A robot's cables rise through the middle of its greased base gearbox. This part keeps grease and cables apart. Heights are from the underside of the base's deck, upward.

- The deck is 18 thick and has a Ø60 bore. The part is fixed to it from below.
- In the underside: a groove Ø65.4, 1.5 deep, with an O-ring 60 x 2, and four M5 threads on a 74 circle, at 45° to the axes. Screw heads stand outside a Ø100 circle.
- Above the deck, a gear with a Ø64 bore turns round the part.
- A lip seal for a Ø60 shaft, from 106 to 114 up, turns with the turret: ±170° at up to 259°/s, two shifts a day. The part must pass through it from below and end above it.
- A plastic liner is pressed into a Ø54 bore from the top. It lines the whole bore and stands out 1 below the foot; its Ø59 collar rests on the top end.
- 400 a year.

The part has two sealing jobs: a still joint at its foot and a rubbing one near its top. I turn it from C45 hollow bar. With 60 outside and 54 inside, the wall is 3 mm and clears the turning gear by 2.

A flange Ø86 and 5 thick covers the O-ring groove and stays inside the ring of screw heads. Drawn up by four M5, it squeezes the 2 mm cord into 1.5, a quarter of its thickness.

The tube ends 119 above the deck's underside, 5 past the seal. The outside is ground, and the seal's track induction hardened, so that the lip doesn't wear a groove. The top edge tapers by 2 mm over 4, to lead the tube through the lip. A seal for a Ø60 shaft wants an end of Ø56 or less, which this just gives; a taper of 1 mm would leave Ø58, and the edge could cut or fold the lip. The taper begins 1 above the seal. The top of the bore is eased by only 0.5, to leave a rim of 0.5 under the liner's collar. The liner goes in once the tube is through, because its collar would meet the lip with a square edge. Both ends of the bore are eased as well: the top for the liner, the foot only to leave no sharp edge, as the liner keeps the cables off the steel.

The part in build123d (millimetres):

```python
"""Cable tube. Keeps the base gearbox's grease from the cables. z = 0 is the robot's mounting face, 67 below the underside of the deck"""

import functools
import math
from typing import NamedTuple
from build123d import *

PLAY = 0.04  # a pilot in its bore
PITCH = {3: 0.5, 4: 0.7, 5: 0.8, 6: 1, 8: 1.25, 10: 1.5, 12: 1.75, 14: 2, 16: 2}  # ISO 261
CLEAR = {3: 3.4, 4: 4.5, 5: 5.5, 6: 6.6, 8: 9, 10: 11, 12: 13.5}  # ISO 273
HEAD = {3: (5.5, 2.5), 4: (7, 3), 5: (8.5, 4), 6: (10, 5), 8: (13, 6), 10: (16, 8), 12: (18, 10), 16: (24, 14)}  # ISO 4762: head, key
CLINCH = {3: (4.2, 6.3, 1.5), 4: (5.4, 7.9, 2), 5: (6.4, 8.7, 2), 6: (8.7, 11, 4)}  # shank, body, height
WAYS = {"+X": (1, 0, 0), "-X": (-1, 0, 0), "+Y": (0, 1, 0), "-Y": (0, -1, 0), "+Z": (0, 0, 1), "-Z": (0, 0, -1)}


def polar(r, angle, u=0, v=0):
    return u + r * math.cos(math.radians(angle)), v + r * math.sin(math.radians(angle))


def ring(pcd, count, start=0, u=0, v=0):
    return tuple(polar(pcd / 2, start + 360 * k / count, u, v) for k in range(count))


def spot(way, u, v, level):
    """(u, v) are the two coordinates across the axis of way, in the order x, y, z; level is the third."""
    return Vector({"X": (level, u, v), "Y": (u, level, v), "Z": (u, v, level)}[way[-1]])


def facing(way, level, u=0, v=0):
    """The place whose z axis looks along way."""
    return Plane(spot(way, u, v, level), x_dir=(0, 1, 0) if way[1] == "X" else (1, 0, 0), z_dir=WAYS[way]).location


def sense(way):
    return 1 if way[0] == "+" else -1


def arcs(corners, inset=0):
    """An anticlockwise outline as (start, end, centre, radius, sweep) for each corner, with straight lines between.
    A corner is (u, v, fillet radius), or (u, v, radius, "round") for a circle that the outline wraps."""
    wrap = [c[2] if len(c) > 3 else 0 for c in corners]
    lines = []
    for k, a in enumerate(corners):
        b, rb = corners[(k + 1) % len(corners)], wrap[(k + 1) % len(corners)]
        heading = math.atan2(b[1] - a[1], b[0] - a[0]) - math.asin((rb - wrap[k]) / math.dist(a[:2], b[:2]))
        left = (-math.sin(heading), math.cos(heading))
        lines.append((heading, left, left[0] * a[0] + left[1] * a[1] - wrap[k] + inset))
    out = []
    for k, corner in enumerate(corners):
        (h0, n0, c0), (h1, n1, c1) = lines[k - 1], lines[k]
        if wrap[k]:
            sweep, r, centre = (h1 - h0) % math.tau, wrap[k] - inset, corner[:2]
        else:
            sweep = (h1 - h0 + math.pi) % math.tau - math.pi
            r = math.copysign(corner[2], sweep) - inset if len(corner) > 2 and corner[2] else 0
            r = r if r * sweep > 0 else 0
            det = n0[0] * n1[1] - n0[1] * n1[0]
            centre = (((c0 + r) * n1[1] - (c1 + r) * n0[1]) / det, ((c1 + r) * n0[0] - (c0 + r) * n1[0]) / det)
        out.append((*[(centre[0] - r * n[0], centre[1] - r * n[1]) for n in (n0, n1)], centre, r, sweep))
    return out


def outline(corners, axis="Z", level=0, inset=0):
    bends, edges = arcs(corners, inset), []
    for k, (a, b, centre, r, sweep) in enumerate(bends):
        if r:
            mid = polar(abs(r), math.degrees(math.atan2(a[1] - centre[1], a[0] - centre[0]) + sweep / 2), *centre)
            edges.append(Edge.make_three_point_arc(*[spot(axis, *p, level) for p in (a, mid, b)]))
        edges.append(Edge.make_line(spot(axis, *b, level), spot(axis, *bends[(k + 1) % len(bends)][0], level)))
    return Wire(edges)


def slab(axis, corners, a, b, inset=0):
    """The outline, extruded along the axis from a to b."""
    return Solid.extrude(Face(outline(corners, axis, a, inset)), spot(axis, 0, 0, b - a))


def turned(profile, axis="Z", u=0, v=0):
    """A profile of (radius, level) or (radius, level, fillet) points, revolved about a line along the axis."""
    if sum(a[0] * b[1] - b[0] * a[1] for a, b in zip(profile, profile[1:] + profile[:1])) < 0:
        profile = profile[::-1]
    return Solid.revolve(Face(outline(profile, "Y")), 360, Axis.Z).moved(facing("+" + axis, 0, u, v))


def hexagon(across_flats):
    return ring(across_flats / math.cos(math.pi / 6), 6)


class Cut(NamedTuple):
    """A feature that is cut from the side way, starting at level."""
    kind: str
    note: str
    way: str
    level: float
    spots: list  # centres, or the corners of a pocket or face
    d: float
    depth: float
    more: float = 0  # a thread's pitch, a slot's travel
    lead: float = 0  # lead-in chamfer
    jig: bool = False

    def solids(self):
        floor = self.level - sense(self.way) * self.depth
        if self.kind in ("face", "flat", "pocket"):
            return [slab(self.way[1], self.spots, self.level, floor)]
        if self.kind == "slot":
            return [slab(self.way[1], [(u - self.more, v, self.d / 2, "round"), (u + self.more, v, self.d / 2, "round")], self.level, floor) for u, v in self.spots]
        r = self.d / 2
        mouth = [(0, 0), (r + self.lead, 0), (r, -self.lead)] if self.lead else [(0, 0), (r, 0)]
        if self.kind == "tap":
            core, drilled = r - self.more / 2, self.depth + 2 * self.more
            tool = turned(mouth + [(r, -self.depth), (core, -self.depth), (core, -drilled), (0, -drilled - 0.36 * core)])
        elif self.kind == "ream":
            foot = [(r, -self.depth - 1.5)] if self.jig else [(r, -self.depth - 0.8), (r - 0.1, -self.depth - 0.8), (r - 0.1, -self.depth - 1.5)]
            tool = turned(mouth + foot + [(0, -self.depth - 1.5 - 0.36 * r)])
        else:
            tool = turned(mouth + [(r, -self.depth), (0, -self.depth)])
        return [tool.moved(facing(self.way, self.level, u, v)) for u, v in self.spots]


def drill(note, way, level, spots, d, depth, jig=False):
    return Cut("drill", note, way, level, spots, d, depth, jig=jig)


def tap(note, way, level, spots, d, depth, pitch=0, jig=False):
    return Cut("tap", note, way, level, spots, d, depth, pitch or PITCH[d], jig=jig)


def counterbore(note, way, level, spots, d, depth):
    return Cut("counterbore", note, way, level, spots, d, depth)


def machine(cuts):
    """Takes the cuts from the piece that is being built."""
    for cut in cuts:
        add(cut.solids(), mode=Mode.SUBTRACT, clean=False)


class Screws(NamedTuple):
    """A pattern of screws whose heads bear at level and look along way; they pass through grip before they bite."""
    way: str
    level: float
    spots: list
    d: int
    length: int
    grip: float
    norm: str = "ISO4762"
    washer: float = 0  # its thickness, which counts in the grip

    def holes(self, jig=False):
        return drill(f"holes for M{self.d}", self.way, self.level, self.spots, CLEAR[self.d], self.grip, jig)

    def slots(self, travel=2):
        return Cut("slot", f"slots for M{self.d}", self.way, self.level, self.spots, CLEAR[self.d], self.grip, travel)

    def sunk(self, top, d=0):
        return counterbore(f"seats of M{self.d} heads", self.way, top, self.spots, d or HEAD[self.d][0] + 1.5, abs(top - self.level) + self.washer)

    def tapped(self, jig=False, depth=0):
        return tap(f"M{self.d} threads", self.way, self.level - sense(self.way) * self.grip, self.spots, self.d, depth or self.length - self.grip + 1.5 * PITCH[self.d] + 0.5, jig=jig)

    def clinched(self, t):
        """Holes for clinch nuts in the sheet behind the grip."""
        return drill(f"holes for M{self.d} clinch nuts", self.way, self.level - sense(self.way) * self.grip, self.spots, CLINCH[self.d][0], t, True)

    def at(self, frame):
        return [frame * facing(self.way, self.level, u, v) * make_screw(self.d, self.length, self.norm) for u, v in self.spots]


DECK_UNDER = 67
TUBE_D, TUBE_BORE, TUBE_TOP = 60, 54, 186
TUBE_SCREWS = Screws("-Z", DECK_UNDER - 5, ring(74, 4, 45), 5, 16, 5)
CABLE_TUBE = [(TUBE_BORE / 2 + 2, DECK_UNDER - 5), (43, DECK_UNDER - 5), (43, DECK_UNDER), (TUBE_D / 2 - PLAY / 2, DECK_UNDER), (TUBE_D / 2 - PLAY / 2, TUBE_TOP - 4),  # from here it tapers to 56, to pass the seal's lip
              (TUBE_D / 2 - 2, TUBE_TOP), (TUBE_BORE / 2 + 0.5, TUBE_TOP), (TUBE_BORE / 2, TUBE_TOP - 0.5), (TUBE_BORE / 2, DECK_UNDER - 3)]
CABLE_TUBE_CUTS = [TUBE_SCREWS.holes()]


def revolved(profile, cuts=()):
    with BuildPart() as part:
        add(turned(profile))
        machine(cuts)
    return part.part


@functools.cache
def make_screw(d, length, norm):
    r, tip = d / 2, 0.12 * d
    if norm == "ISO7380":
        top, key, head = 0.55 * d, 0.63 * d, [(0.95 * d, 0), (0.95 * d, 0.08 * d), (0.86 * d, 0.22 * d), (0.39 * d, 0.55 * d)]
    elif norm in ("ISO4026", "ISO4017"):
        top, key, head = 0, 0.5 * d, []
    else:
        top, key, head = d, HEAD[d][1], [(HEAD[d][0] / 2, 0), (HEAD[d][0] / 2, 0.9 * d), (HEAD[d][0] / 2 - 0.1 * d, d)]
    with BuildPart() as screw:
        add(turned([(0, -length), (r - tip, -length), (r, tip - length), (r, 0), *head, (0, top)]))
        if norm == "ISO4017":
            add(slab("Z", hexagon(HEAD[d][0]), 0, 0.7 * d))
        else:
            add(slab("Z", hexagon(key), top - 0.4 * d, top), mode=Mode.SUBTRACT)
    return screw.part


def make_feeder_foot():
    return revolved([(0, -22), (9, -22, 2), (12.5, 0), (3, 0), (3, 8.5), (0, 8.5)])


foot = make_feeder_foot()

with BuildPart() as tube:
    add(turned(CABLE_TUBE))
    machine(CABLE_TUBE_CUTS)

result = tube.part
```
